Brushes that collect welding current from a turning table hang on a bracket at the front of a tilting steel cradle, and this part is the bracket's root. It faces the cradle's 20 mm high front edge across a strip of insulation, where two M8 threads lie 300 mm apart at mid height. Insulating bushes, with sleeves of 10.2 mm and flanges of 18 mm, keep the screws off it. A 230 mm wide arm is welded centrally to its front. The whole bracket weighs about 10 kg, centred 130 mm ahead, and is live at welding voltage. Springs press its four brushes, 25 x 32 mm and 190 mm ahead, up against the table, and so push the bracket down with about 16 N each, at the usual 20 kPa. Annual quantity: 150.

The root must hold a small overhung weight and the springs' push without touching the cradle. 10 kg at 130 mm is 13 N m, and the springs' 64 N at 190 mm add 12 N m. The bracket tips about the bar's lower edge, 10 mm below the screws, so they share 2.5 kN, which is little for two M8.

Flat bar of S235, 10 x 20 mm, is sawn to 340 mm and drilled. Its 20 mm height matches the cradle's edge, and just seats the bushes' 18 mm flanges. The 11 mm holes take the sleeves and leave 4.5 mm of steel above and below.

The length puts the screws outside the arm: each hole's centre is 35 mm from the arm's side, so weld and key don't get in each other's way.

The part in FreeCAD (millimetres):

```python
"""Bracket bar. Screwed to the front edge of the cradle's top, through insulating bushes."""

import FreeCAD as App
import Part
from FreeCAD import Vector

TOP_T = 20
BAR_L = 340
BAR_T = 10
BAR_PITCH = 300
BRACKET_BUSH_HOLE = 11

bar = Part.makeBox(BAR_T, BAR_L, TOP_T, Vector(0, -BAR_L / 2, -TOP_T))
holes = [
    Part.makeCylinder(BRACKET_BUSH_HOLE / 2, BAR_T, Vector(0, s * BAR_PITCH / 2, -TOP_T / 2), Vector(1, 0, 0))
    for s in (-1, 1)
]
bar = bar.cut(holes)

result = bar
Part.show(result)
```
